Ahead of a spraying drone's tank, three electronic modules and the tank's front load cell need a common base on top of the frame.

- Datum: the centreline, at the rear face of the front cross channel; x to the drone's left, y forward. All supports are at one height.
- Supports: the channel's upright walls, 2.5 mm thick, at y = 0 and y = 100. The side rails have M4 threads at x ±176, y 13 and 83, and outer faces at x ±188.
- Load cell: two M4 screws at x = 0, y 8 and 52. It bears up to 425 N in a hard landing.
- Modules: together under 0.5 kg, y 83 to 159, with M3 screws at (-44, 88), (-104, 154), (23, 88), (-23, 154), (104, 88) and (44, 154).
- Leads rise from a board below, at x ±70 to ±110, y 40 to 70.
- The underside can't be reached once it is fitted.
- 600 a year.

Everything sits at one height, so a flat sheet will do, laser-cut from 6061-T6. No bend is needed, and at 600 a year no tool either.

The load cell decides the thickness. It stands between the channel's walls, on a strip 96 mm wide. Taken as a point load 29 mm from one wall, 425 N gives about 8.7 N m, or some 135 MPa in 2 mm sheet. That is well under the alloy's yield; 1.5 mm would come near it.

The sheet is 361 mm wide over the rails. At the channel's front wall it narrows to a tongue of 236 mm, which reaches to y = 166 and carries the light modules.

Two windows, 104 by 52 mm with R8 corners, let the leads up and save mass. They end at x = 48, which leaves the load cell its strip. Since no one can hold a nut from below, the M3 and M4 holes for modules and cell take self-clinching nuts.

The model, in FreeCAD:

```python
"""Front deck. x runs to the drone's left and y to its tail, from the middle of the frame: the channel's rear face is at y = -212.
z = 0 is the underside, into which the nuts are pressed."""

import FreeCAD as App
import Part
from FreeCAD import Vector

SIDES = (1, -1)
RAIL_OUT = 188
RAIL_END = 312
DECK_T = 2
CLINCH = {3: (4.2, 6.3, 1.5), 4: (5.4, 7.9, 2)}  # self-clinching nuts: hole, body and height
TRAY_START = {1: 236, -1: 212}
CELL_FRONT = -242
CELL_SCREWS = (-22, 22)
DECK_SCREWS, DECK_TONGUE = [(x, y) for x in (-176, 176) for y in (-225, -295)], (118, -378)
MODULE_Y, MODULES = -333, {"RTK module": (-74, 76), "Flight controller": (0, 62), "Receiver": (74, 76)}
MODULE_L = 76


def round_corners(plate, radius):
    """Rounds all the upright edges of a plate."""
    upright = [e for e in plate.Edges if e.BoundBox.ZLength > DECK_T / 2]
    return plate.makeFillet(radius, upright)


def drill(part, bores):
    """Cuts the holes in the part."""
    tools = [Part.makeCylinder(d / 2, DECK_T + 2, Vector(x, y, -1)) for x, y, d in bores]
    return part.cut(Part.makeCompound(tools))


def tray_span(end):
    return sorted((end * TRAY_START[end], end * RAIL_END))


def module_screws(name):
    x, width = MODULES[name]
    return [(x + s * (width / 2 - 8), MODULE_Y + s * (MODULE_L / 2 - 5)) for s in SIDES]


FRONT_DECK_HOLES = [*((x, y, 4.5) for x, y in DECK_SCREWS), *((0, CELL_FRONT + y, CLINCH[4][0]) for y in CELL_SCREWS),
                    *((x, y, CLINCH[3][0]) for name in MODULES for x, y in module_screws(name))]


def front_deck_plate():
    (half, tip), (y0, y1), x = DECK_TONGUE, tray_span(-1), RAIL_OUT - 7.5
    points = [(-x, y1), (x, y1), (x, y0 + 4), (half, y0 + 4), (half, tip), (-half, tip), (-half, y0 + 4), (-x, y0 + 4)]
    flat = Part.Face(Part.makePolygon([Vector(*p, 0) for p in points + points[:1]]))
    plate = round_corners(flat.extrude(Vector(0, 0, DECK_T)), 6)
    for cx, cy in ((-100, -260), (100, -260)):
        window = Part.makeBox(104, 52, DECK_T + 2, Vector(cx - 104 / 2, cy - 52 / 2, -1))
        plate = plate.cut(round_corners(window, 8))
    return plate


deck = drill(front_deck_plate(), FRONT_DECK_HOLES)

result = deck
Part.show(result)
```
